This plate closes an aluminium battery can, whose 0.75 mm walls leave a mouth of 146.5 × 38.5 mm with 2.25 mm corner radii, and is laser welded to it from the side. From its centre, two trays of 27.86 × 26.86 mm must be kept from turning on top at x = ±52.5 mm, with 11.8 mm collars reaching down at ±54.5 mm and 1.6 mm of metal between each tray and the seal below; underneath go a welded burst disc, 32.5 × 21.5 × 0.36 mm, over a central vent of 28.5 × 17.5 mm, and an insulator with two 3 × 0.5 mm pegs at (−22, 12) and (22, −12) and an open cup, 12 mm wide and 3.3 mm deep inside, under the fill hole. At x = −27 mm a 3 mm fill hole, 1.5 mm long, takes a plug with a 0.5 mm head under a flush 10 × 0.5 mm cap dimpled 0.3 mm downwards; gas may reach 1.0 MPa, and 3,000,000 lids are needed a year.

Aluminium 3003-H14 welds to the aluminium can. At 3,000,000 a year a closed die pays: one stroke coins the rim and seats, then the holes are pierced.

The plate is 2 mm thick, so tray seats 0.4 mm deep leave the 1.6 mm asked for. They fit with 0.03 mm a side, which stops the trays turning. A 1 mm rim rests on the can's wall and sets the height for the weld; a 0.4 mm chamfer below helps the lid into the mouth.

The disc's seat is underneath, so gas presses the disc against its ledge and not off it.

Cap, dimple and plug head, with 0.15 mm of play, need 1.45 mm of depth. Sunk into flat plate, they would leave the plug only 0.55 mm to grip. The metal there is pushed down 0.95 mm instead, which keeps 1.5 mm.

At 1.0 MPa a hinged strip sees 0.75 × (38.5/2)² = 278 MPa, beyond yield. The lid will dome for good, so the seam needs a burst test.

The part in build123d (millimetres):

```python
"""Lid."""

from build123d import *

WIDTH = 148
THICK = 40
CORNER = 3
WALL = 0.75
RIM_T, RIM_R = 1, 0.4  # the lid's rim lies on the can and is welded from the side
LID_T, LEAD_IN = 2, 0.4
FIT = 0.03
PIN_PLAY = 0.1
PLAY = 0.15
SEAT_DEPTH = 0.4  # keys each tray to the lid
BLOCK_X, POST_X = 52.5, 54.5
BLOCK_L = 26
BLOCK_W = 25
BLOCK_R = 1.5
TRAY_WALL = 0.9
LID_HOLE = 12
VENT_L, VENT_W = 28.5, 17.5
DISC_LAP = 2
DISC_SEAT = 0.5
FILL_X, FILL_D, FILL_WELL_D = -27, 3, 5.5
CAP_D = 10
CAP_T = 0.5
DIMPLE_H = 0.3
PLUG_HEAD_T = 0.5
FILL_WELL = DIMPLE_H + PLAY + PLUG_HEAD_T  # below the cap's seat
PEG_D, PEG_H, PEGS = 3, 0.5, [(-22, 12), (22, -12)]  # on the insulator below, which they locate in the lid


def plan(inset):
    """The can's outline, set in."""
    with BuildSketch() as outline:
        RectangleRounded(WIDTH - 2 * inset, THICK - 2 * inset, CORNER - inset)
    return outline.sketch


def block_plan(margin):
    with BuildSketch() as outline:
        RectangleRounded(BLOCK_L + 2 * margin, BLOCK_W + 2 * margin, BLOCK_R + margin)
    return outline.sketch


def vent_plan(margin):
    with BuildSketch() as outline:
        SlotOverall(VENT_L + 2 * margin, VENT_W + 2 * margin)
    return outline.sketch


def lid_form():
    """The lid before it is pierced: a plug for the can's mouth, and coined seats for trays, burst disc, pegs and fill cap."""
    with BuildPart() as lid:
        extrude(plan(WALL + FIT), LID_T)
        chamfer(lid.edges().group_by(Axis.Z)[0], LEAD_IN)
        extrude(Pos(Z=LID_T) * plan(0), -RIM_T)
        fillet(lid.edges().group_by(Axis.Z)[-1], RIM_R)
        with BuildSketch(Plane.XY.offset(LID_T)):
            with Locations((-BLOCK_X, 0), (BLOCK_X, 0)):
                add(block_plan(TRAY_WALL + 2 * FIT))
        extrude(amount=-SEAT_DEPTH, mode=Mode.SUBTRACT)
        extrude(vent_plan(DISC_LAP + FIT), DISC_SEAT, mode=Mode.SUBTRACT)
        with Locations(PEGS):
            Hole(PEG_D / 2 + PIN_PLAY, PEG_H + PIN_PLAY)
        with Locations((FILL_X, 0, LID_T)):
            Hole(CAP_D / 2 + FIT, CAP_T)
        for z, mode in ((0, Mode.ADD), (LID_T - CAP_T, Mode.SUBTRACT)):
            with Locations((FILL_X, 0, z - FILL_WELL / 2)):
                Cone(FILL_WELL_D / 2, FILL_WELL_D / 2 + FILL_WELL, FILL_WELL, mode=mode)
    return lid.part


with BuildPart() as lid:
    add(lid_form())
    with Locations((-POST_X, 0), (POST_X, 0)):
        Hole(LID_HOLE / 2)
    with Locations((FILL_X, 0)):
        Hole(FILL_D / 2)
    extrude(vent_plan(0), LID_T, mode=Mode.SUBTRACT)

result = lid.part
```
